Two of these bars lie along the outside of a round steel bowl and feed a row of nozzles, one bar with water, one with hot nitrogen. Both use the same part: 240 a year.

x runs back from the first nozzle; heights are from the bowl's surface, radius 153.
- Seven nozzles with R1/8 threads, every 27 from x = 0, pointing into the bowl. Round each, an O-ring of 17 × 2.5 seals bar to bowl.
- Six M4 studs, 35 long, at x = 13.5 to 148.5 every 27, alternately 10.5 to either side. Each has a weld collar 6.5 wide and 1 high.
- Water enters by an R1/4 fitting from above at x = 183.
- Gas enters from the rear by a 13.9 spigot, 10 long, with an O-ring for a 14 bore. Its axis is at height 13, its shoulder at x = 224.
- The unused inlet takes an R1/4 plug.
- 6.5 l/min of water or 150 l/min of gas, 2.4 bar, 70 °C; no leached ions.

Ultrapure water and 70 °C gas suit PVDF, milled from bar, with one gallery gun-drilled from the rear. The gallery is 8 mm: 50 mm² of bore, in which 6.5 l/min moves at about 2 m/s, so all seven nozzles see nearly the same pressure.

The section is 32 × 25. The underside is hollowed to radius 153 to lie on the bowl, and each nozzle has an O-ring seat 22.2 wide and 1.8 deep.

The rear port does two jobs. Its first 10 mm are a 14 mm bore for the gas spigot, with a countersunk mouth for the O-ring; deeper in is an R1/4 thread for the plug. The bar ends 1 mm before the spigot's shoulder.

Hot PVDF outgrows the steel. Over the 135 mm between the end studs that is about 0.8 mm, and the 5.5 mm stud holes allow it. Recesses 8 wide clear the weld collars.

The model, in build123d:

```python
"""Spray manifold. Its saddle lies on the bowl's shell, whose crest is z = 0; x runs to the rear, and the first nozzle, the brief's x = 0, is at x = 107 here. The rear port takes the gas spigot or, deeper in, a plug."""

from math import radians, sqrt, tan
from build123d import *

PITCH = {3: 0.5, 4: 0.7, 5: 0.8, 6: 1, 8: 1.25, 9.73: 0.907, 12: 1.5, 13.16: 1.337, 16: 1.5}
BSP_8TH = 9.73
BSP_4TH = 13.16
PORT_DEPTH = 10.5
DEPTH = 660
BOWL_R, BOWL_WALL = 150, 3
BOWL_OUT = BOWL_R + BOWL_WALL
REAR_PLATE_Z = -322
REAR_PLATE_T = 8
MOUNT_Z = REAR_PLATE_Z - REAR_PLATE_T
JETS, JET_PITCH, JET_FIRST = 7, 27, -107  # the nozzles' count, pitch and first place, measured forward: x = 107
NOZZLE_SEAT = 22.2
NOZZLE_SEAT_DEPTH = 1.8
JET_Z = [JET_FIRST - k * JET_PITCH for k in range(JETS)]
MANIFOLD_W, MANIFOLD_H, MANIFOLD_EDGE, MANIFOLD_Z, GALLERY_UP, GALLERY_D, FEED_Z = 32, 25, 1, -92, 13, 8, -290
SADDLE_H = BOWL_OUT - sqrt(BOWL_OUT**2 - (MANIFOLD_W / 2) ** 2)  # the underside is hollowed to the shell
MANIFOLD_STUD_Y = 10.5
MANIFOLD_HOLE = 5.5
COLLAR_ROOM_D = 8
COLLAR_ROOM_H = 1.5
MANIFOLD_STUDS = [(JET_PITCH / 2 - z, (-1) ** k * MANIFOLD_STUD_Y) for k, z in enumerate(JET_Z[:-1])]
SPIGOT_D = 14
SPIGOT_L = 10
SPIGOT_MOUTH = 15.5
UP = (0, 0, 1)
DOWN = (0, 0, -1)
RIGHT = (1, 0, 0)
LEFT = (-1, 0, 0)
STANDING = (Align.CENTER, Align.CENTER, Align.MIN)


def at(point, way=UP):
    """A place at point whose z runs along way."""
    return Plane(origin=point, z_dir=way).location


def level(points, z=0):
    return [(u, v, z) for u, v in points]


def block(xs, ys, zs, mode=Mode.ADD):
    with Locations((min(xs), min(ys), min(zs))):
        Box(*(abs(b - a) for a, b in (xs, ys, zs)), align=Align.MIN, mode=mode)


def drill(points, way, d, depth):
    with Locations(*[at(p, way) for p in points]):
        Cylinder(d / 2, depth, align=STANDING, mode=Mode.SUBTRACT)


def drill_point(points, way, d):
    with Locations(*[at(p, way) for p in points]):
        Cone(d / 2, 0, d / 2 / tan(radians(59)), align=STANDING, mode=Mode.SUBTRACT)


def tap(points, way, d, depth):
    """Blind tapped holes; the core hole runs two pitches further."""
    drill(points, way, d, depth)
    drill(points, way, core_hole(d, PITCH[d]), depth + 2 * PITCH[d])


def core_hole(d, pitch):
    return round(d - pitch + 0.01, 1)


def countersink(points, way, d):
    with Locations(*[at(p, way) for p in points]):
        Cone(d / 2, d / 4, d / 4, align=STANDING, mode=Mode.SUBTRACT)


def top_face(piece):
    return piece.faces().filter_by(Plane.XY).sort_by(Axis.Z)[-1]


half, end, jets = MANIFOLD_W / 2, -MOUNT_Z, [(-z, 0) for z in JET_Z]
with BuildPart() as piece:
    block((-MANIFOLD_Z, end), (-half, half), (-2 * SADDLE_H, MANIFOLD_H))
    drill([(0, 0, -BOWL_OUT)], RIGHT, 2 * BOWL_OUT, DEPTH)
    chamfer(top_face(piece).edges().filter_by(Axis.X), MANIFOLD_EDGE)
    drill([(end, 0, GALLERY_UP)], LEFT, GALLERY_D, end + JET_FIRST + 6)
    drill([(end, 0, GALLERY_UP)], LEFT, SPIGOT_D, SPIGOT_L)
    countersink([(end, 0, GALLERY_UP)], LEFT, SPIGOT_MOUTH)
    drill_point([(end - SPIGOT_L, 0, GALLERY_UP)], LEFT, SPIGOT_D - 0.25)
    tap([(end - SPIGOT_L, 0, GALLERY_UP)], LEFT, BSP_4TH, PORT_DEPTH)
    tap([(-FEED_Z, 0, MANIFOLD_H)], DOWN, BSP_4TH, PORT_DEPTH)
    tap(level(jets), UP, BSP_8TH, PORT_DEPTH)
    drill(level(jets, NOZZLE_SEAT_DEPTH), DOWN, NOZZLE_SEAT, MANIFOLD_H)
    drill(level(MANIFOLD_STUDS), UP, MANIFOLD_HOLE, MANIFOLD_H)
    drill(level(MANIFOLD_STUDS, COLLAR_ROOM_H), DOWN, COLLAR_ROOM_D, MANIFOLD_H)

result = piece.part
```
